Three rollers squeeze the hose in the sharpener's water pump. They run between a lower rotor and an upper plate, and the upper plate is yours. It also has to keep the rotor at its height on the motor's shaft.

z = 0 is the upper face of the roller bearings. Their pins are 3 mm thick, stand 9.2 mm from the axis at 60°, 180° and 300° from +x, and rise to z 3. Each bearing's inner ring is 5.2 mm across; the outer ring turns and must not be touched.

The shaft is 5 mm thick, 4.5 mm across its flat, which looks along +y, and ends at z 8.5. The lower rotor has a bore with a flat on it too, and shares the torque. Its core rises between the bearings to z 0.5, and reaches 9.2 mm from the axis.

The pump's lid leaves a space of radius 14 up to z 4, and above that one of 16 mm diameter up to z 9.5.

Torque is 0.15 N m, 0.2 at most, at up to 90 rpm. Leaks can wet it. 20 a year.

The plate ties the pins' upper ends, so that the hose can't splay them. At 0.2 N m they share 0.2/0.0092 = 22 N round the circle, which a 3 mm thick cheek of PETG carries. Its holes are reamed to 3.06 mm and the pins are glued in.

Round each hole a lip, 4.6 mm across and 0.5 mm high, bears on the inner ring only. The outer rings turn clear of the cheek. The cheek is 27 mm across, 0.5 mm inside the lid's ring.

A hub, 14 mm wide and 5.5 mm high, stands in the lid's recess. Its bore has a flat like the shaft's, 5.1 mm and 4.6 mm across, so torque goes through the form. A set screw in a brass insert presses on that flat and only has to hold the height.

It is printed solid, hub down, in 0.1 mm layers, because the small lips need them. The cheek stands out 6.5 mm round the hub, and needs support there.

The part in CadQuery (millimetres):

```python
"""Rotor cap. z = 0 is the cheek's underside, 0.5 mm above the bearings' upper faces."""

import math

import cadquery as cq

FINE = 0.5  # broken edge of the cheek
PLAY = 0.2  # half of it is the bore's play on the shaft, on diameter
GLUE = 0.06  # on diameter, round a pin that is glued in a reamed hole


def insert_hole(point, d, depth):
    """The hole of a heat-set insert."""
    return cq.Workplane("XZ", origin=point).circle((d + 1) / 2).extrude(depth)


def flat_bore(d, across_flat, height):
    """A bore for a shaft whose flat looks along +y."""
    r = d / 2
    y = across_flat - r
    x = math.sqrt(r**2 - y**2)
    return cq.Workplane("XY").moveTo(-x, y).threePointArc((0, -r), (x, y)).close().extrude(height)


MOTOR_SHAFT = (5, 24, 4.5)  # diameter, length, across the flat
ROLLERS, ROLLER_CIRCLE, ROLLER = 3, 9.2, (3, 5.2, 10, 4)  # two 623 bearings each; they shut the hose to 2.8
ROTOR_R, CHEEK, ROTOR_LIP = 13.5, 3, (4.6, 0.5)
ROTOR_TURN = 60
ROTOR_HUB, HUB_SCREW = (14, 5.5), (2.2, 5)  # on the cap: diameter, height; its set screw on the shaft's flat: height, length


def rollers(z):
    return cq.Workplane("XY", origin=(0, 0, z)).polarArray(ROLLER_CIRCLE, ROTOR_TURN, 360, ROLLERS)


def rotor_cheek():
    """One cheek with its lips for the bearings' inner rings, which face down from z = 0."""
    cheek = cq.Workplane("XY").circle(ROTOR_R).extrude(CHEEK).faces(">Z").edges().chamfer(FINE)
    return cheek.union(rollers(0).circle(ROTOR_LIP[0] / 2).extrude(-ROTOR_LIP[1]))


hub = (
    cq.Workplane("XY", origin=(0, 0, CHEEK))
    .circle(ROTOR_HUB[0] / 2)
    .extrude(ROTOR_HUB[1])
    .faces(">Z")
    .edges()
    .chamfer(0.3)
)

cap = (
    rotor_cheek()
    .cut(rollers(-ROTOR_LIP[1] - 1).circle((ROLLER[0] + GLUE) / 2).extrude(CHEEK + ROTOR_LIP[1] + 2))
    .union(hub)
    .cut(flat_bore(MOTOR_SHAFT[0] + PLAY / 2, MOTOR_SHAFT[2] + PLAY / 2, CHEEK + ROTOR_HUB[1]))
    .cut(insert_hole((0, ROTOR_HUB[0] / 2, CHEEK + HUB_SCREW[0]), 3, ROTOR_HUB[0] / 2))
)

result = cap
```
